Air enters each finger's rubber bellows through this fitting, which also has to hold the tube. X = 0 is the inner face of a metal ear, and +X points to the tube.

- The ear is 1.5 mm thick, from X = -1.5 to 0, with a 10.4 mm hole.
- The bellows' rubber neck lines the hole and runs on to X = 5.5. Its bore is 8.8 mm and its wall 0.8 mm. Inside the bellows the neck's shoulder is at X = -2.2, and the first fold leaves 10.2 mm clear.
- The tube is soft silicone, 6.4 x 4 mm, and a spring clip squeezes it.
- The joint between neck and fitting must seal from -0.5 to +0.9 bar.
- A tug on the tube must not pull the fitting out.
- Air flow: about 1.6 l/min.
- 100,000 a year.

One part has to seal a rubber neck, resist a tug and hold a tube. It is round about one axis, so it is simple to mould in PP.

The seat is 9.2 mm across. In the 10.4 mm hole it leaves 0.6 mm for the 0.8 mm wall, a squeeze of 25%, and that is the seal. A glued neck would need no squeeze, but little sticks to silicone.

A 10 mm head lies inside the bellows against the neck's shoulder and just clears the first fold. A tug would have to press the wall down to 0.2 mm to draw it through the ear, so the metal takes the load. The fitting therefore goes in from the bellows' side, and its nose tapers to 8.4 mm to lead the way.

The 4.7 mm stem has a 5 mm barb, which stretches the tube's bore by 25%. The airway steps from 7.4 to 2.6 mm and narrows only one way, so a single pin forms it.

The part in CadQuery (millimetres):

```python
"""Inlet nipple. The front ear's inner face is at x = 0, and X points to the tube. It is pushed in from the bellows' side, until its head meets the neck's shoulder."""

import cadquery as cq

NECK_SHOULDER = 0.7
NEAR_NECK = 5.5
STRIP = 1.5
SEAT_D, SEAT_NOSE_D, SEAT_LEAD, SEAT_DRAFT, AIRWAY_D = 9.2, 8.4, 1.2, 0.2, 7.4
NIPPLE_HEAD_D, NIPPLE_HEAD_L = 10, 0.8  # it lies inside the bellows, and leads a pull on the tube into the ring
NIPPLE_D = 4.7
NIPPLE_BARB_D = 5
NIPPLE_BORE = 2.6
NIPPLE_L = 6
BARB_L = 3
SHOULDER_X = -STRIP - NECK_SHOULDER
CAP_L = NEAR_NECK + 0.3
TUBE_BORE = 4


def turned(*outline):
    """A piece round the X axis, from (x, diameter) points."""
    return (
        cq.Workplane("XY")
        .polyline([(x, d / 2) for x, d in outline])
        .close()
        .revolve(360, (0, 0, 0), (1, 0, 0))
    )


catch, end, floor = SHOULDER_X, CAP_L + NIPPLE_L, CAP_L - 1.2
head = [(catch - NIPPLE_HEAD_L, AIRWAY_D), (catch - NIPPLE_HEAD_L, NIPPLE_HEAD_D - 0.1), (catch, NIPPLE_HEAD_D)]
seat = [(catch, SEAT_D + 0.5), (catch + 0.25, SEAT_D), (0.5, SEAT_D), (CAP_L - SEAT_LEAD, SEAT_D - SEAT_DRAFT / 2), (CAP_L, SEAT_NOSE_D)]
barb = [(CAP_L, NIPPLE_BARB_D + 0.1), (CAP_L + 1, NIPPLE_D), (end - BARB_L, NIPPLE_D), (end - BARB_L + 0.1, NIPPLE_BARB_D), (end, TUBE_BORE - 0.1), (end, NIPPLE_BORE - 0.2)]

result = turned(*head, *seat, *barb, (floor, NIPPLE_BORE), (floor, AIRWAY_D - 1.2), (floor - 0.5, AIRWAY_D - 0.2))
```
